A gear motor swings a drone's landing leg through a screw and a travelling nut. Design the screw. All distances run outboard from the inner face of the housing's web, which is 12 mm thick.

- Web: a 6 mm plain bush from each side, with 1 mm flanges, and against each flange a 6 × 12 × 4.5 mm thrust bearing. The outer one is held by an M5 lock nut from 17.5 mm on.
- Motor: a 3 mm shaft with one flat, ending at −9.5 mm. Its mounting flange, with screw heads, ends at −15.4 mm. A 4 mm key hole in the housing opens at −12 mm, and the bore around is 13 mm.
- Travelling nut: M5 × 0.8, 9 mm across, its centre moving from 30.3 to 47.7 mm.
- The raised leg comes as near as 55 mm.

The ground pushes the nut inboard with 437 N in a straight hard landing and about 1,230 N with sideways drift; when the motor lifts the leg, the nut pulls the screw outboard with about 133 N at the motor's steady torque. The motor's shaft must carry torque only: 0.06 N m, 0.23 at stall. The drive is unsealed. Yearly need: 200.

Since the drive is unsealed, I turn the screw from 303 stainless steel, which cuts well and does not need plating.

From the motor end it has a 9 mm hub, 9.5 mm long, whose shoulder bears on the inner thrust bearing. A 5.96 mm journal then turns freely in both bushes. It stops 0.3 mm short of the outer bearing's face, so the lock nut clamps on the bearing and not on the journal. After a 1.5 mm relief of 3.8 mm diameter, the M5 thread runs to the end, far enough for the nut's full travel. Overall length is 68 mm.

A 3.02 mm bore, 7 mm deep, takes the motor's shaft. An M3 set screw sits under the key hole, so it can be tightened last, after the bearings are set.

At the thread's root, about 12.7 mm², 437 N gives 34 MPa and 1,230 N gives 97 MPa.

CAD program (CadQuery, mm):

```python
"""Lead screw. Along z, which points outboard; the inner face of the housing's web lies at z = 97."""

import cadquery as cq

M3 = 3
EDGE = 0.4  # chamfer on the hub's rim at the motor end
BODY_WEB_X = (97, 109)
SCREW_BUSH = (6, 8, 6, 12, 1)
GEAR_SHAFT = 3
LEAD_D = 5
LEAD_X = (82, 150)
LEAD_HUB_D = 9
LEAD_JOURNAL = 5.96
LEAD_SET_X = 85
LEAD_BORE_L = 7
THRUST_BEARING = (6, 12, 4.5)
LEAD_RELIEF, SHAFT_PLAY = (3.8, 1.5), 0.02


def ring(outside, bore, z0, z1):
    return cq.Workplane("XY", origin=(0, 0, z0)).circle(outside / 2).circle(bore / 2).extrude(z1 - z0)


def rod_x(diameter, x0, x1, y=0, z=0):
    return cq.Workplane("YZ", origin=(x0, y, z)).circle(diameter / 2).extrude(x1 - x0)


LEAD_SHOULDER_X = BODY_WEB_X[0] - SCREW_BUSH[4] - THRUST_BEARING[2]
LEAD_NUT_X = BODY_WEB_X[1] + SCREW_BUSH[4] + THRUST_BEARING[2]
JOURNAL_END_X = LEAD_NUT_X - 0.3
LEAD_THREAD_X = JOURNAL_END_X + LEAD_RELIEF[1]
LEAD_SECTION = [(LEAD_HUB_D / 2 - EDGE, LEAD_X[0]), (LEAD_HUB_D / 2, LEAD_X[0] + EDGE), (LEAD_HUB_D / 2, LEAD_SHOULDER_X), (LEAD_JOURNAL / 2, LEAD_SHOULDER_X),
                (LEAD_JOURNAL / 2, JOURNAL_END_X), (LEAD_D / 2, JOURNAL_END_X), (LEAD_D / 2, LEAD_X[1] - 0.5), (LEAD_D / 2 - 0.5, LEAD_X[1])]


def solid_section(outside):
    """The half section of a round piece, from (radius, height) corners."""
    return cq.Workplane("XZ").polyline([(0, outside[0][1]), *outside, (0, outside[-1][1])]).close()


screw = (
    solid_section(LEAD_SECTION)
    .revolve(360, (0, 0), (0, 1))
    .cut(ring(LEAD_HUB_D, LEAD_RELIEF[0], JOURNAL_END_X, LEAD_THREAD_X))
    .cut(cq.Workplane("XY", origin=(0, 0, LEAD_X[0])).circle((GEAR_SHAFT + SHAFT_PLAY) / 2).extrude(LEAD_BORE_L))
    .cut(rod_x(M3, 0, LEAD_HUB_D, z=LEAD_SET_X))
)

result = screw
```
